- Purpose: hang from a drone's body and keep the top of its spray tank from swaying, without carrying the tank's weight.
- Datum: the underside of the body's plate, which is 4 mm thick and can be drilled.
- Below it stands a plastic socket with a 12.5 mm bore. Its mouth is 71 mm and its floor 125 mm under the datum.
- The socket moves with the tank: up to 30 mm down and 5 mm up.
- To take the tank out, it is lowered 47 mm and must then slide away sideways under the stay.
- Side load: 130 N at the socket's mouth.
- The tank is raised onto four of these at once, by feel.
- Wet, with farm chemicals; 400 a year.

Two limits set the length. Lowered by 47 mm, the socket's mouth is 118 mm under the plate; raised by 5 mm, its floor is at 120 mm. A length of 116 mm clears both and keeps 45 mm in the socket.

A 12 mm rod runs in the 12.5 mm bore with 0.25 mm a side. With the tank fully down, the load acts 101 mm below the plate: 130 x 101 = 13.1 N m. Across the tapped end that is about 83 MPa, which 6061 carries easily.

The rod is turned from bar of its own size, so only the ends are worked. The lower end has a 2 mm chamfer to find its socket. The upper end is tapped M6, 14 mm deep; a 16 mm screw through the plate engages 12 mm.

The part in build123d (millimetres):

```python
"""Tank stay. It hangs from the lower plate at z = 0."""

from build123d import *

ARM_Z = 1002
TANK_TOP = 865
STAY_D = 12
STAY_TAP = 14
STAY_IN = 45
BOSS_H = 32
LOWER_T = 4
BODY_H = 60
LOWER_Z = ARM_Z - BODY_H / 2


def outline(points, plane=Plane.XZ):
    with BuildSketch(plane) as sketch:
        Polygon(*points, align=None)
    return sketch.sketch


def blind_thread(size, depth):
    """A tapped hole down from z = 0, with its core hole below the thread."""
    with BuildPart() as part:
        Cylinder(size / 2, depth, align=DOWN)
        Cylinder(CORE_DRILL[size] / 2, depth + CORE_PAST, align=DOWN)
    return part.part


CORE_DRILL, CORE_PAST = {4: 3.3, 5: 4.2, 6: 5}, 2
DOWN = (Align.CENTER, Align.CENTER, Align.MAX)
CUT = Mode.SUBTRACT
STAY_L = LOWER_Z - LOWER_T - TANK_TOP - BOSS_H + STAY_IN

r = STAY_D / 2
with BuildPart() as part:
    revolve(outline([(0, -STAY_L), (r - 2, -STAY_L), (r, 2 - STAY_L), (r, 0), (0, 0)]), Axis.Z)
    add(blind_thread(6, STAY_TAP), mode=CUT)

result = part.part
```
